This piston locks and unlocks a robot tool changer. It slides in a blind cylinder and drives a rod forward.

- Cylinder: 73 mm bore, 23.5 mm from front cap to floor. A recess in the floor, 41 mm across and 7 mm deep, seats a spring; its own floor is thin and must not be struck.
- Stroke 11.2 mm, stopped by the piston at both ends
- Rod: M12x1 tail, 14.5 mm long, entering from the front. No air may pass along it.
- Spring behind the piston: 40 mm outside, 33.6 mm inside; it needs 15.8 mm of length when fully back
- Ring magnet 72.4 x 69.4 x 1.5 mm, glued on, its front 0.8 mm behind the piston's front face
- O-ring 68 x 2.5 mm; split guide band 73 x 70 x 3 mm
- Air at 4 to 7 bar on either side, up to 2.9 kN
- Five million cycles; 300 pistons a year

The two stops fix the length: 23.5 − 11.2 leaves 12.3 mm between the front face and the heel. Both are raised faces 46 mm across. The heel lands outside the 41 mm recess, and the hub ends 0.5 mm short of the recess's thin floor.

The spring must reach deep into the piston to keep its 15.8 mm. Its groove runs from the back to 3.5 mm from the front, and the raised crown keeps that web at full thickness. The 28 mm hub left inside the groove holds 16 mm of M12x1 thread. The hole is blind, so air can't leak along the rod.

The O-ring groove is 2.2 mm deep from the bore for a 2.5 mm cord, a squeeze of about 12 %. The band sits behind it and carries the side load, while the metal stays 0.2 mm clear of the bore.

I turn it from 6061-T6, which is light and doesn't disturb the magnet's field. The spring groove is milled.

The part in CadQuery (millimetres):

```python
"""Piston."""

import cadquery as cq

BREAK = 0.4  # lead-in of bores and spigots
M12_FINE = (12, 1, 11)
FLANGE_T = 13
BORE_D = 73
BORE_FLOOR = -41
STROKE = 11.2
LOCKED, WEAR_RESERVE = -0.3, 1.3  # piston travel, forward from its zero position: where the lock first touches a tool, and what is left for wear beyond the clamped position
TAKE_UP = 1  # the piston goes on by this from first touch to clamped, as the lock's parts seat and give
CLAMPED = LOCKED + TAKE_UP
RUN_OUT = CLAMPED + WEAR_RESERVE
UNLOCKED = RUN_OUT - STROKE
CAP_T = 4.5
ROD_TAIL = 14.5
PISTON_D, PISTON_HUB_D, PISTON_L, PISTON_FRONT, PISTON_BACK = 72.6, 28, 18.8, -0.8, -11.7
PISTON_SEAL_GROOVE, PISTON_BAND_GROOVE = (68.6, -3.3, -6.6), (70, -7.6, -10.7)
MAGNET_ID = 69.4
MAGNET_T = 1.5
MAGNET_PLAY = 0.1
SPRING_SEAT_D, SPRING_SEAT_Z = 41, -3.5
PISTON_STOP_D = 46  # the crown's raised face meets the cap, and backs the spring's groove; the raised heel meets the bore's floor
PISTON_Z = -FLANGE_T - CAP_T - RUN_OUT
PISTON_HEEL = BORE_FLOOR - PISTON_Z - UNLOCKED  # the hub stays clear of the spring seat's thin floor


def groove(d, start, end, open_to):
    """A groove all round, from diameter d out to diameter open_to."""
    return cq.Workplane("XY", origin=(0, 0, end)).circle(open_to / 2).circle(d / 2).extrude(start - end)


def shouldered(*steps):
    """A turned outline from (diameter, from, to, chamfer at its start, chamfer at its end) steps, running toward -z."""
    points = []
    for d, start, end, first, last in steps:
        points += [(d / 2 - first, start), (d / 2, start - first), (d / 2, end + last), (d / 2 - last, end)]
    return list(dict.fromkeys(points))


MAGNET_Z = PISTON_FRONT - MAGNET_T
PISTON_OUTSIDE = shouldered((PISTON_STOP_D, 0, PISTON_FRONT, 0, 0), (MAGNET_ID - MAGNET_PLAY, PISTON_FRONT, MAGNET_Z, 0.3, 0),
                            (PISTON_D, MAGNET_Z, PISTON_BACK, 0, BREAK), (PISTON_STOP_D, PISTON_BACK, PISTON_HEEL, 0, 0),
                            (PISTON_HUB_D, PISTON_HEEL, -PISTON_L, 0, BREAK))
THREAD_D, THREAD_PITCH, THREAD_CORE = M12_FINE
THREAD_DEPTH = ROD_TAIL + 1.5
CORE_DEPTH = round(THREAD_DEPTH + 1.5 * THREAD_PITCH + 0.1, 1)

piston = (
    cq.Workplane("XZ")
    .polyline([(0, 0), *PISTON_OUTSIDE, (0, -PISTON_L)])
    .close()
    .revolve(360, (0, 0, 0), (0, 1, 0))
    .cut(groove(*PISTON_SEAL_GROOVE, BORE_D))
    .cut(groove(*PISTON_BAND_GROOVE, BORE_D))
    .cut(groove(PISTON_HUB_D, SPRING_SEAT_Z, PISTON_HEEL, SPRING_SEAT_D))
)

# rod thread
piston = (
    piston
    .faces(">Z").workplane(origin=(0, 0, 0)).hole(THREAD_CORE, CORE_DEPTH)
    .faces(">Z").workplane(origin=(0, 0, 0)).hole(THREAD_D, THREAD_DEPTH)
    .faces(">Z").edges(cq.selectors.RadiusNthSelector(0)).chamfer(0.5)
)

result = piston
```
